A driven robot wheel turns with this axle at 400 rpm, in a fork with a 6001 bearing on each side. Along the axis from the fork's middle, the bearings' outer faces lie at -57.5 and +57.5 mm. The wheel hub fills -23 to +11 mm and the belt pulley +11 to +39 mm; both have 12 mm bores with keyways for 4 mm DIN 6885 keys. Two loose spacers on the axle, 26.2 mm long beside the hub and 10.2 mm beside the pulley, keep the pair in place between the bearings. Hub, pulley and bearings slide on from the ends, and the axle must be held endways with slight play. A bump loads the wheel with 430 N, centred at -9 mm, and the drive's peak torque is 4.4 N m. We build 400 a year, for dusty indoor use.

Hub, pulley and bearings have 12 mm bores and come on from the ends, and the spacers keep hub and pulley in place, so the axle is one plain diameter with no shoulders. It starts as C45 bar. The ends are turned, the keyways milled and the whole length ground centreless to h6 for the bearings.

The bump gives 11.2 N m at the wheel. Through the keyway the section modulus is 132 mm³, so bending is about 85 MPa, well within C45.

Two 20 mm keyways, 2.5 mm deep, are centred at -6 and +22 mm, one under the hub and one under the pulley. They lie in line, so both are milled in one setting. At peak torque the keys carry 4.4 / 0.006 = 730 N.

Circlip grooves, 11.5 mm across and 1.1 mm wide, begin 0.3 mm outside each bearing and give the end play. The axle is 134 mm long, with 1 mm chamfers to lead the bearings on.

The part in FreeCAD (millimetres):

```python
"""Axle."""

import FreeCAD as App
import Part
from FreeCAD import Vector

FORK_W = 90
FACED = 0.5
BEARING_BORE = 12
HOUSING_H = 13
AXLE_D, AXLE_L, AXLE_CHAMFER = BEARING_BORE, 134, 1
BEARING_SPAN = FORK_W + 2 * (HOUSING_H - FACED)  # over both bearings
GROOVE_D, GROOVE_W, END_PLAY = 11.5, 1.1, 0.3  # DIN 471
GROOVE_Z = BEARING_SPAN / 2 + END_PLAY
KEY_B = 4
KEY_L = 20
KEY_SHAFT = 2.5
KEY_Z = (-6, 22)  # from the axle's middle


def groove(z):
    base = Vector(0, 0, z)
    ring = Part.makeCylinder(AXLE_D, GROOVE_W, base)
    return ring.cut(Part.makeCylinder(GROOVE_D / 2, GROOVE_W, base))


def keyway(z):
    x = AXLE_D / 2 - KEY_SHAFT
    r = KEY_B / 2
    top = z + KEY_L / 2
    bottom = z - KEY_L / 2
    a = Vector(x, r, bottom + r)
    b = Vector(x, r, top - r)
    c = Vector(x, -r, top - r)
    d = Vector(x, -r, bottom + r)
    outline = Part.Wire([
        Part.LineSegment(a, b).toShape(),
        Part.Arc(b, Vector(x, 0, top), c).toShape(),
        Part.LineSegment(c, d).toShape(),
        Part.Arc(d, Vector(x, 0, bottom), a).toShape(),
    ])
    # 1 mm past the surface of the axle
    return Part.Face(outline).extrude(Vector(KEY_SHAFT + 1, 0, 0))


axle = Part.makeCylinder(AXLE_D / 2, AXLE_L, Vector(0, 0, -AXLE_L / 2))
axle = axle.makeChamfer(AXLE_CHAMFER, [e for e in axle.Edges if isinstance(e.Curve, Part.Circle)])
axle = axle.cut([groove(GROOVE_Z), groove(-GROOVE_Z - GROOVE_W)])
axle = axle.cut([keyway(z) for z in KEY_Z])

result = axle.removeSplitter()
Part.show(result)
```
